Between two belt stages of a robot's roll drive, a small pulley and a large one turn together, hung below a pair of bearings. Design the shaft that joins them. 800 are needed a year.

Heights are from the small pulley's lower face. Every bore is 10 mm.

- Small pulley, 0 to 16: 18.3 mm over its teeth, without rims. Its belt must not run off downward.
- Large pulley, 16 to 32.
- Ball bearings, 32 to 40 and 46 to 54, with a spacer between the inner rings.
- Both pulleys have keyways for 3 mm keys.
- The whole stack must be clamped endwise, and slides on from the upper end.
- Below is a pocket 30 mm across, with its floor at -3.5.
- Peak torque 2.85 N m. Belt pulls, tension included: 450 N at height 8 and 150 N at 23.5. Speed up to 1,300 rpm.

Both belts pull below the bearings, so bending decides. At the lower bearing's middle the moment is 450 x 28 + 150 x 12.5 = 14,500 N mm. On 10 mm diameter that is about 150 MPa, and slightly less where the upper key seat weakens the shaft. The shaft turns under these pulls, so the stress reverses at every turn, and fatigue counts rather than yield. Quenched and tempered 42CrMo4 bears about 400 MPa reversed as turned, and about half that at a key seat, where some 136 MPa act. That is enough, and the peak lasts only while the roll speeds up or brakes.

The shaft is turned with a 22 mm head at its lower end. The head does two jobs: it is the shoulder that the stack is clamped against, and the rim that keeps the belt on the small pulley. It is 1.5 mm thick, which leaves 2 mm to the pocket's floor.

Two closed seats take 3 x 12 mm keys, one for each pulley. The upper end has an M6 thread, 12 mm deep, and stops 0.3 mm below the top bearing's face. A screw and washer therefore press on the bearing and not on the shaft.

The model, in OpenSCAD:

```openscad
// Idler shaft; the small pulley's lower face is at z = 19.

$fn = 96;
eps = 0.01;

LOW_BELT_Z = 19.5;
BELT_PLAY = 0.5;
RIM_T = 1.5;
PINION_Z = LOW_BELT_Z - BELT_PLAY;
IDLER_D = 10;
IDLER_TOP = 73;
IDLER_KEY = [3, 12];  // width, length
IDLER_KEY_Z = [27, 43];

SHAFT_R = (IDLER_D - 0.01) / 2;
SHAFT_END = IDLER_TOP - 0.3;
ROOT_FILLET = 0.3;
END_CHAMFER = 0.5;

TAP_D = 6;
TAP_PITCH = 1;  // ISO 261, coarse
TAP_DEPTH = 12;

// its head is the roll belt's lower rim
IDLER_SHAFT = concat(
    [[0, PINION_Z - RIM_T], [11, PINION_Z - RIM_T], [11, PINION_Z - 0.4], [9.75, PINION_Z]],
    [for (i = [0:12]) let (a = 270 - i * 7.5)
        [SHAFT_R + ROOT_FILLET * (1 + cos(a)), PINION_Z + ROOT_FILLET * (1 + sin(a))]],
    [[SHAFT_R, SHAFT_END - END_CHAMFER], [SHAFT_R - END_CHAMFER, SHAFT_END], [0, SHAFT_END]]
);

// Blind tapped hole, down from the origin; the core hole goes on for three pitches under the thread.
module tapped_hole(d, pitch, depth) {
    translate([0, 0, -depth])
        cylinder(d = d, h = depth + eps);
    translate([0, 0, -depth - 3 * pitch])
        cylinder(d = d - pitch, h = depth + 3 * pitch);
}

// DIN 6885 seat for a key (width, length) on the +x side of a shaft.
module key_seat(key, shaft_d, z) {
    translate([shaft_d / 2 - 0.6 * key[0], 0, z])
        rotate([90, 0, 90])
            linear_extrude(key[0])
                hull()
                    for (side = [-1, 1])
                        translate([0, side * (key[1] - key[0]) / 2])
                            circle(d = key[0]);
}

difference() {
    rotate_extrude()
        polygon(IDLER_SHAFT);
    for (z = IDLER_KEY_Z)
        key_seat(IDLER_KEY, IDLER_D, z);
    translate([0, 0, SHAFT_END])
        tapped_hole(TAP_D, TAP_PITCH, TAP_DEPTH);
}
```
